The small fan motor needs its iron core. It has one phase and four poles, and the ring magnet turns around the core, clockwise seen from the outlet side, at 2,950 rpm. The field in the core alternates at 98 Hz. The rotor must come to rest where the coils can start it again.

Interfaces, from the axis:
- Magnet: bore 58.4 mm.
- Bearing tube: 20 mm diameter, with a flat 9.3 mm from the axis. The flat must face midway between two poles, because the position sensor is set to it.
- Length available on the tube: 12 mm, against a shoulder.
- Coils: one on each pole, 6.9 mm long in the radial direction and 5.5 mm thick, over 1 mm of insulation. They are wound in place by a rotating arm, so the slots must be open to it.

Quantity: 30,000 a year.

An alternating field heats solid iron, so the core is a stack of 24 laminations of M400-50A, 0.5 mm thick, stamped and interlocked in the die.

Starting is the main problem. Each pole's face is an arc of 27.7 mm radius whose centre is shifted sideways by 1.5 mm. The air gap therefore narrows from 2.3 to 0.6 mm in the direction of rotation, and the magnet settles past the dead point.

Each tooth is 8 mm wide and runs from the 26 mm square yoke to the shoe, 22 mm from the axis. That is 9 mm long: 6.9 for the coil and 1 mm of insulation at either end. The shoes end 9 mm apart, which lets the winding arm in. Their tips are 0.8 mm thick, about one and a half sheets, so that they stamp cleanly.

The bore clears the tube by 0.03 mm all round for glue, and its flat keys the core.

CAD program (FreeCAD, mm):

```python
"""Stator core."""

import math

import FreeCAD as App
import Part
from FreeCAD import Vector

TUBE_D = 20
TUBE_FLAT = 9.3
POLES = 4
CORE_R = 27.7
STACK = 12
YOKE = 26
TOOTH = 8
SHOE_X = 22
SHOE_W = 31.5
SHOE_SHIFT = 1.5

Z0 = -STACK / 2
AXIS = Vector(0, 0, 1)

# the air gap narrows from 2.3 to 0.6 the way the rotor turns, which parks it past the dead point
low = -SHOE_SHIFT - SHOE_W / 2
high = -SHOE_SHIFT + SHOE_W / 2
tip_x = math.sqrt(CORE_R**2 - (SHOE_W / 2) ** 2)
face_arc = Part.Arc(
    Vector(tip_x, low, Z0),
    Vector(CORE_R, -SHOE_SHIFT, Z0),
    Vector(tip_x, high, Z0),
).toShape()
outline = Part.makePolygon([
    Vector(tip_x, high, Z0),
    Vector(SHOE_X, high, Z0),
    Vector(SHOE_X, TOOTH / 2, Z0),
    Vector(0, TOOTH / 2, Z0),
    Vector(0, -TOOTH / 2, Z0),
    Vector(SHOE_X, -TOOTH / 2, Z0),
    Vector(SHOE_X, low, Z0),
    Vector(tip_x, low, Z0),
])
pole = Part.Face(Part.Wire([face_arc] + outline.Edges)).extrude(Vector(0, 0, STACK))

# its flat sits on the tube's
bore_r = TUBE_D / 2 + 0.03
flat_x = TUBE_FLAT + 0.03
flat_y = math.sqrt(bore_r**2 - flat_x**2)
start = Vector(flat_x, flat_y, Z0)
end = Vector(flat_x, -flat_y, Z0)
bore_wire = Part.Wire([
    Part.Arc(start, Vector(-bore_r, 0, Z0), end).toShape(),
    Part.LineSegment(end, start).toShape(),
])
bore = Part.Face(bore_wire).extrude(Vector(0, 0, STACK))
bore.rotate(Vector(0, 0, 0), AXIS, -180 / POLES)

core = Part.makeBox(YOKE, YOKE, STACK, Vector(-YOKE / 2, -YOKE / 2, Z0))
core = core.multiFuse([pole.rotated(Vector(0, 0, 0), AXIS, i * 360 / POLES) for i in range(POLES)])
core = core.cut(bore).removeSplitter()

result = core
Part.show(result)
```
